Design a suction cup for one position of a vacuum gripper that lifts housings of up to 0.6 kg.

- The gripper has a fixed nipple. From the gripper's face down, its shank is 5.2 mm in diameter for 10 mm, then comes a square-backed head 6.5 mm in diameter and 1.5 mm thick. Air passes through its middle.
- Supply is 80 kPa of vacuum. The safety factor is 2 in a straight lift.
- Overloaded, the cup must let go of the housing before it leaves the nipple.
- Housings differ in height by up to 5 mm and offer a clear spot 24 mm across.
- The metal head may not touch them.
- Operators change the cup by hand. Use is indoors at 0 to 50 °C, and the line takes 20,000 a year.

The nipple's head decides the neck. The bore is 4.5 mm, so the 5.2 mm shank stretches it by 15 % and seals. A recess in the roof, 6.5 mm across and 1.5 mm deep, takes the head. Its floor is a ledge 1 mm wide that the head hooks behind. Whether the lip really lets go first is to be tested.

The load is 11.8 N with its factor, or 147 mm² at 80 kPa. If 0.72 of the diameter stays sealed, the lip needs 19 mm, and I give it 20.5.

One bellows fold of 20 mm gives an expected 6 mm of stroke. The roof is 10.5 mm above the lip, so the head stays 4.5 mm off the work. The returning wall is 0.9 mm, and the upper cone thickens from 1.1 mm at the fold to 1.3 mm at the roof.

The cup is injection moulded in soft TPE, which stretches over the head by hand and strips off its core in the mould.

The model, in build123d:

```python
"""Cup 20."""

import math
from typing import NamedTuple
from build123d import *

class Cup(NamedTuple):
    """Sizes of one cup: diameters, and heights above the lip plane."""

    lip: float
    fold: float
    fold_z: float
    neck: float
    shoulder_z: float  # where the blend from the upper cone ends and the neck begins
    height: float
    edge: float  # radius round the top of the neck
    bore: float
    neck_length: float  # from the top down to the roof of the bellows
    roof: float  # flat round the bore
    waist: float  # inside
    waist_z: float
    wall: float  # returning wall
    cone_wall: float  # upper cone at the fold
    bend: float  # inside radius of fold and waist, and half that of the shoulder
    rim: float  # height of the lip's edge
    land: float  # flat on which the lip stands
    stroke: float  # until the folds close


class Recess(NamedTuple):
    """A counterbore from the roof. Its floor is the ledge that the head of the nipple bears on."""

    diameter: float
    depth: float


CUP_20 = Cup(lip=20.5, fold=20, fold_z=7, neck=9.5, shoulder_z=12.5, height=22, edge=0.7, bore=4.5, neck_length=11.5, roof=9,
             waist=10.5, waist_z=3.2, wall=0.9, cone_wall=1.1, bend=0.5, rim=0.8, land=0.5, stroke=6)
RECESS_20 = Recess(diameter=6.5, depth=1.5)
LEAD_IN = 0.3  # chamfer at the mouth of a push-on bore


def tangent(a, b):
    """Ends of the straight wall between two bends (r, z, radius); the radius is negative where the outline turns right."""
    slope = math.atan2(b[1] - a[1], b[0] - a[0]) - math.asin((b[2] - a[2]) / math.dist(a[:2], b[:2]))
    return [Vector(r + radius * math.sin(slope), z - radius * math.cos(slope)) for r, z, radius in (a, b)]


def half_section(*bends):
    """A half section in the XZ plane: straight walls that run round bends (r, z, radius); radius 0 is a corner."""
    walls = [tangent(a, b) for a, b in zip(bends, bends[1:] + bends[:1])]
    with BuildSketch(Plane.XZ) as section:
        with BuildLine():
            for bend, before, wall in zip(bends, walls[-1:] + walls, walls):
                if bend[2]:
                    TangentArc(before[1], wall[0], tangent=before[1] - before[0])
                Line(*wall)
        make_face()
    return section.sketch


def outer_bends(cup):
    """Waist, fold and shoulder as the outside has them."""
    outer = cup.bend + cup.wall
    waist = (cup.waist / 2 + outer, cup.waist_z, -cup.bend)
    fold = (cup.fold / 2 - outer, cup.fold_z, outer)
    shoulder = (cup.neck / 2 + 2 * cup.bend, cup.shoulder_z, -2 * cup.bend)
    return waist, fold, shoulder


def outside_section(cup):
    """Lip, waist, fold, upper cone and neck, solid to the axis."""
    top_edge = (cup.neck / 2 - cup.edge, cup.height - cup.edge, cup.edge)
    return half_section((0, 0, 0), (cup.lip / 2, 0, 0), (cup.lip / 2, cup.rim, 0), *outer_bends(cup), top_edge, (0, cup.height, 0))


def room_section(cup):
    """The room inside the bellows, from the lip up to the roof."""
    waist, fold, shoulder = outer_bends(cup)
    returning, cone = [(end - start).normalized() for start, end in (tangent(waist, fold), tangent(fold, shoulder))]
    crease = Vector(fold[:2]) - returning * (cup.cone_wall - cup.wall) / returning.cross(cone).Z
    roof_z = cup.height - cup.neck_length
    return half_section((0, 0, 0), (cup.lip / 2 - cup.land, 0, 0), (*waist[:2], -cup.bend - cup.wall),
                        (crease.X, crease.Y, cup.bend), (cup.roof / 2, roof_z, 0), (0, roof_z, 0))


def bellows(cup, supports=None):
    """The hollow body of a cup; supports would stand into its room, but this cup has none."""
    with BuildPart() as room:
        revolve(room_section(cup), Axis.Z)
        if supports:
            add(supports, mode=Mode.SUBTRACT)
    with BuildPart() as body:
        revolve(outside_section(cup), Axis.Z)
        add(room.part, mode=Mode.SUBTRACT)
    return body.part


def counterbore(cup, recess):
    """The room that a recess takes out of the roof."""
    with BuildPart() as room:
        with BuildSketch(Plane.XY.offset(cup.height - cup.neck_length)):
            Circle(recess.diameter / 2)
        extrude(amount=recess.depth)
    return room.part


def mouth(cup):
    """Diameter of the lead-in at the top of a push-on bore."""
    return cup.bore + 2 * min(LEAD_IN, cup.bore / 10)


cup = CUP_20
recess = RECESS_20
supports = None

with BuildPart() as body:
    add(bellows(cup, supports))
    if recess:
        add(counterbore(cup, recess), mode=Mode.SUBTRACT)
    with Locations((0, 0, cup.height)):
        CounterSinkHole(cup.bore / 2, mouth(cup) / 2, counter_sink_angle=90)

result = body.part
```
